Please design the left ear of a toy puppy, 100,000 a year. It is a floppy-looking ear that children will bend and pull, and the toy may land on it from 850 mm. If it does come off, it must come off whole and be too big for the small-parts cylinder (31.7 mm).

It stands on a dome of 15.5 mm radius on the side of an ABS head. Round the dome the skull is a free form, which HEAD_ROWS and face_shape give in the program. Measure from the dome's centre. The socket's axis is 11.5 mm behind and 5.5 mm above it, and runs straight inward across the head. The socket is a flat hole, 8 × 2.8 mm at its inner end, which lies 9.5 mm inward of the centre. It widens outward by 0.6° a side, and its long side leans back 26° from upright. Behind the inner end the head is hollow. The ear goes in last, by hand, from outside. Its tip may stand up to 46 mm above the centre.

An ear that is bent, pulled and dropped on should give way, so it is moulded in soft TPE. The leaf is a cup about 50 mm wide with a rolled rim, which stiffens the edge without a thick wall. It draws out of its own hollow, and a tuft 1.1 mm high is raised there.

The foot of the leaf is cut to the dome and skull with 0.7 mm of air, so that the moulding needn't match the head exactly. A flat peg, 0.04 mm a side larger than the socket, fills it and stops the ear from turning. The peg follows the socket's 0.6° taper.

Past the socket's inner end the peg has a wedge 3.4 mm long that stands out 0.6 mm on both narrow edges. Soft material squeezes through the hole and springs out behind it, so the ear needs no cement or screw. Leaf and peg are one piece, much larger than the cylinder.

The part in FreeCAD (millimetres):

```python
"""Ear left. It is worked out in the head's axes: x back, y to the dog's right, z up, with the dome's centre at SOCKET_AT.
The finished part lies in the ear's plane, whose origin is 3.5 behind, 10 outward and 8.5 above that centre."""

import FreeCAD as App
import Part
from FreeCAD import Vector
from math import cos, exp, pi, radians, sin, tan

DRAFT = 0.6  # degrees, on posts, wells, ribs and flat walls
LEAN = 0.8  # the widest line of a half shell lies this far past its seam, which gives the rim its draft
GAP = 0.15  # between mouldings that lie side by side
PRESS = 0.04  # how much larger the peg is than its socket, a side
HEAD_ROWS = [(38.5, -10, 0, 4, 0.1, 2), (38.5, -26, 13, 23, 0.2, 2), (49, -46, 31, 46, 0.2, 2.2), (68, -54, 37, 53, 0.2, 2.3), (91, -55, 38, 52, 0.2, 2.4),
             (115, -50, 33, 47, 0.2, 2.4), (133, -38, 21, 31, 0.2, 2.3), (137.5, -22, 8, 14, 0.1, 2.2), (137.5, -10, -2, 4, 0, 2)]
TUFTS = [((0, -48, 58), (0.8, -0.4, 0.3), 4), ((10, -50, 69), (0.65, -0.25, 0.7), 4)]  # on each cheek: tip, the way the fur lies, height
EYE_AT = (-30.5, -35.5, 99)
EYE_TURN = 49
EYE_RISE = 7
EYE_FLAT = (20.5, 38)  # the face is flat within the first radius of each eye, and round again at the second
MASK_T = 1.2
EAR_AT, EAR_BACK, EAR_OUT = (9, -41, 123), 26, 22  # the rim's middle, and how it leans
EAR_EDGE = [(2, -24), (15, -21), (26, -7), (28, 11), (23, 28), (11, 39), (1, 42), (-9, 38), (-19, 26), (-24, 12), (-21, -3), (-13, -18)]  # outward, along the ear
EAR_CUP = [(0.08, -10), (0.45, -9.9), (0.8, -6.5), (0.98, -2), (1.02, 1.5), (0.92, 3.3), (0.82, 2.6), (0.8, -0.5), (0.68, -4.1), (0.38, -6.7), (0.08, -6.8)]  # share of the edge, forward
EAR_TUFT, EAR_TUFT_H = ([(-6.5, 22.5), (-3, 19.5), (-2.7, 14.5), (-3.8, 10.5)], [(-3.8, 10.5), (0, 9.4), (4, 7.5)], [(4, 7.5), (-2, 4.6), (-9.5, 6.5), (-10.8, 14), (-6.5, 22.5)]), 1.1  # raised in its hollow
EAR_PEG, EAR_PEG_AT, EAR_PEG_END = (8, 2.8), (17, 120), -21.5  # flat peg: section, place in the side view, y where it leaves its socket
EAR_BARB = (0.6, 3.4)  # on both edges of its tip: high, long
SOCKET_AT, SOCKET_R = (5.5, -31, 114.5), 15.5  # the dome that the ear stands on


def blend(rows, t):
    """The row at t (0 to 1) on the smooth curve that the rows guide: a clamped cubic B-spline."""
    n = len(rows)
    knots = [0] * 3 + [k / (n - 3) for k in range(n - 2)] + [1] * 3
    k = max(min(int(t * (n - 3)), n - 4), 0)
    near = [list(row) for row in rows[k:k + 4]]
    for level in (1, 2, 3):
        for j in range(3, level - 1, -1):
            a = (t - knots[k + j]) / (knots[k + j + 4 - level] - knots[k + j])
            near[j] = [p + (q - p) * a for p, q in zip(near[j - 1], near[j])]
    return near[3]


def form(rows, warp):
    """A skin round Z as a point for each (t, angle). Rows: z, front x, back x, half width, egg (wider at the back), fullness (2 is an ellipse)."""
    def point(t, angle):
        z, x0, x1, half, egg, n = blend(rows, t)
        c, s = cos(angle), sin(angle)
        out = (abs(c) ** n + abs(s) ** n) ** (-1 / n)
        return warp(Vector((x0 + x1) / 2 + (x1 - x0) / 2 * c * out, half * s * out * (1 + egg * c * out), z))
    return point


def grown(point, t, angle, grow):
    """The point that lies grow outside the skin."""
    if not grow:
        return point(t, angle)
    normal = (point(t, angle + 0.02) - point(t, angle - 0.02)).cross(point(t + 0.004, angle) - point(t - 0.004, angle))
    normal.normalize()
    return point(t, angle) + normal * grow


def sculpt(point, grow=0.0, rings=20, spokes=28, start=1.6, far=0):
    """The solid inside a skin, lofted through rings and closed flat at both ends. far: fewer spokes on the +Y side of a skin that is split."""
    angles = [start + 2 * pi * k / spokes for k in range(spokes)]
    if far:
        angles = [a for k, a in enumerate(angles) if sin(a) < 0.45 or k % far == 0]
    wires = []
    for i in range(rings + 1):
        t = i / rings - sin(2 * pi * i / rings) * (0.125 if rings < 40 else 0.03)  # closer at the ends
        ring = [grown(point, t, a, grow) for a in angles]
        if i in (0, rings):
            middle = sum(ring, Vector()) * (1 / len(ring))
            normal = sum(((p - middle).cross(q - middle) for p, q in zip(ring, ring[1:])), Vector())
            normal.normalize()
            ring = [p - normal * (p - middle).dot(normal) for p in ring]
        curve = Part.BSplineCurve()
        curve.interpolate(Points=ring, PeriodicFlag=True, Parameters=[*angles, start + 2 * pi])
        wires.append(Part.Wire([curve.toShape()]))
    return Part.makeLoft(wires, True, False, False, 8)


def ease(v, v0, v1):
    """0 up to v0, 1 from v1, and smooth between."""
    s = min(max((v - v0) / (v1 - v0), 0), 1)
    return s * s * (3 - 2 * s)


def outline(*runs):
    """A flat face, bounded by a spline through each run."""
    edges = []
    for run in runs:
        curve = Part.BSplineCurve()
        curve.interpolate([Vector(u, v, 0) for u, v in run])
        edges.append(curve.toShape())
    return Part.Face(Part.Wire(edges))


def oblong(u0, u1, v0, v1, radius):
    """The wire of a rectangle, its corners rounded by radius."""
    corners = [(u1 - radius, v0 + radius, 270), (u1 - radius, v1 - radius, 0), (u0 + radius, v1 - radius, 90), (u0 + radius, v0 + radius, 180)]
    arcs = [Part.makeCircle(radius, Vector(u, v, 0), Vector(0, 0, 1), a, a + 90) for u, v, a in corners]
    edges = []
    for arc, after in zip(arcs, arcs[1:] + arcs[:1]):
        edges += [arc, Part.makeLine(arc.Vertexes[-1].Point, after.Vertexes[0].Point)]
    return Part.Wire(edges)


SLOPE = tan(radians(DRAFT))
EYE_WAY = Vector(-cos(radians(EYE_TURN)) * cos(radians(EYE_RISE)), -sin(radians(EYE_TURN)) * cos(radians(EYE_RISE)), sin(radians(EYE_RISE)))
EAR_WAY = Vector(-cos(radians(EAR_BACK)), 0, sin(radians(EAR_BACK)))
EAR_X = App.Rotation(EAR_WAY, -EAR_OUT).multVec(Vector(0, -1, 0))
EAR = App.Placement(Vector(*EAR_AT), App.Rotation(EAR_X, EAR_WAY.cross(EAR_X), EAR_WAY, "ZXY"))  # x outward, y along the ear, z forward


def leaning(p):
    return Vector(p.x, p.y + LEAN, p.z)


def face_shape(p):
    """Flattens the head round the eye and raises the tufts on the cheek."""
    p = leaning(p)
    off = p - Vector(*EYE_AT)
    high = off.dot(EYE_WAY) + MASK_T
    reach = (off - EYE_WAY * off.dot(EYE_WAY)).Length
    p = p - EYE_WAY * (high * (1 - ease(reach, *EYE_FLAT)) * ease(high, -40, -20))
    lift = 0
    for tip, way, height in TUFTS:
        off, way = p - Vector(*tip), Vector(*way)
        way.normalize()
        along = off.dot(way)
        lift += height * exp(-(along / (4.5 if along > 0 else 10)) ** 2 - (off - way * along).Length ** 2 / 26)
    return p + Vector(0.05, -1, -0.15) * lift


HEAD_SKIN = form(HEAD_ROWS, face_shape)


def head(grow=0.0):
    return sculpt(HEAD_SKIN, grow, 42, 76, far=4)


def socket(grow):
    dome = Part.makeSphere(SOCKET_R + grow, Vector(0, 0, 0), Vector(0, 0, 1), 0, 90, 360)
    return dome.transformed(App.Placement(Vector(*SOCKET_AT), App.Rotation(Vector(0, 1, 0), 100)).toMatrix())


def ear_skin(t, angle):
    share, depth = blend(EAR_CUP, t)
    n, s = len(EAR_EDGE), angle / (2 * pi) % 1 * len(EAR_EDGE)
    k, f = int(s), s % 1
    weights = (1 - f) ** 3, 3 * f ** 3 - 6 * f * f + 4, -3 * f ** 3 + 3 * f * f + 3 * f + 1, f ** 3
    u, v = (sum(w * EAR_EDGE[(k + j - 1) % n][i] for j, w in enumerate(weights)) / 6 for i in (0, 1))
    return Vector(1 + (u - 1) * share, -1 + (v + 1) * share, depth)


def ear_peg(grow, y0, y1, barb=0.0):
    """The ear's flat peg, which narrows toward its tip by the draft; a barb is that much wider at y1, and narrower at y0."""
    turn = App.Rotation(Vector(1, 0, 0), 90) * App.Rotation(Vector(0, 0, 1), 90 - EAR_BACK)

    def section(y, wider):
        u, v = (size / 2 + grow + (EAR_PEG_END - y) * SLOPE for size in EAR_PEG)
        place = App.Placement(Vector(EAR_PEG_AT[0], y, EAR_PEG_AT[1]), turn)
        return oblong(-u - wider, u + wider, -v, v, v - 0.2).transformed(place.toMatrix())
    return Part.makeLoft([section(y0, -barb), section(y1, barb)], True, True)


def in_plane(plane, shape):
    return shape.transformed(plane.inverse().toMatrix())


def make_ear_left():
    """In the ear's plane: a cupped leaf with a rolled rim and a tuft, cut to stand on the head, and its flat peg with a barb."""
    leaf = sculpt(ear_skin, 0, 36, 60, start=1.6 + 1.4 * pi)  # the skin's seam lies where the head cuts the leaf away
    tuft = outline(*EAR_TUFT).extrude(Vector(0, 0, -12)).common(leaf.translated(Vector(0, 0, EAR_TUFT_H)))
    ear = leaf.fuse(tuft)
    ear = ear.cut(in_plane(EAR, head(0.7)))
    ear = ear.cut(in_plane(EAR, socket(0.7)))
    ear = ear.fuse(in_plane(EAR, ear_peg(PRESS, EAR_PEG_END + GAP, -41)))
    ear = ear.fuse(in_plane(EAR, ear_peg(PRESS, EAR_PEG_END + GAP + EAR_BARB[1], EAR_PEG_END + GAP, EAR_BARB[0])))
    return ear.removeSplitter()


result = make_ear_left()
Part.show(result)
```
